Twenty robots a year need the outer limb of a folding camera arm. Measured from the elbow's axis, a hub offers its shoulder at 14 mm and then a spigot 22 mm long, which will be turned to suit the limb and has M3 threads at 19 and 31 mm on its upper side. At the far end a wrist block has a 16.2 mm round socket from 188 to 208 mm, crossed at 198 mm by a 3 mm pin. The wrist, head and torch weigh about 0.4 kg, and the elbow's drive can put 4.5 N m into the limb at its peak; cables are tied along the outside, in the open air.

The wrist's socket asks for 16 mm outside, and the cables stay outside, so the bore is free. Drawn tube with a 1 mm wall is a stock size and weighs about 25 g at this length, which matters at the end of an arm.

The drive's peak of 4.5 N m is the worst load. The weakest place is a screw hole at the hub, right in the stretched side. There the section modulus falls from 166 to about 131 mm³, and the nominal stress is some 35 MPa. That leaves room for the rise at the hole's edge in aluminium 6063.

The tube is sawn to 194 mm, from the hub's shoulder to the bottom of the wrist's socket. Two 3.4 mm holes on one side take the M3 screws. A 3 mm hole right through takes the wrist's pin, which also fixes the wrist's angle. All are drilled in one jig.

CAD program (CadQuery, mm):

```python
"""Forearm tube."""

import cadquery as cq

HUB_NECK = 14
SPIGOT_L = 22
JOINT_PIN = 3
FOREARM_TUBE = (16, 1)
TILT_L = 236
WRIST_SOCKET, WRIST_PIN_Y = (28, 48), 38
CLEARANCE = {1.6: 1.8, 2: 2.4, 2.2: 2.5, 2.5: 2.9, 3: 3.4, 4: 4.5, 5: 5.5, 6: 6.6}

TUBE_SCREWS_Z = (HUB_NECK + 5, HUB_NECK + SPIGOT_L - 5)
FOREARM_END = TILT_L - WRIST_SOCKET[0]

d, wall = FOREARM_TUBE
tube = (
    cq.Workplane("XY", origin=(0, 0, HUB_NECK))
    .circle(d / 2)
    .circle(d / 2 - wall)
    .extrude(FOREARM_END - HUB_NECK)
)
screws = (
    cq.Workplane("XZ")
    .pushPoints([(0, z) for z in TUBE_SCREWS_Z])
    .circle(CLEARANCE[3] / 2)
    .extrude(-d / 2)
)
pin = (
    cq.Workplane("XZ")
    .center(0, TILT_L - WRIST_PIN_Y)
    .circle(JOINT_PIN / 2)
    .extrude(d / 2, both=True)
)

result = tube.cut(screws).cut(pin)
```
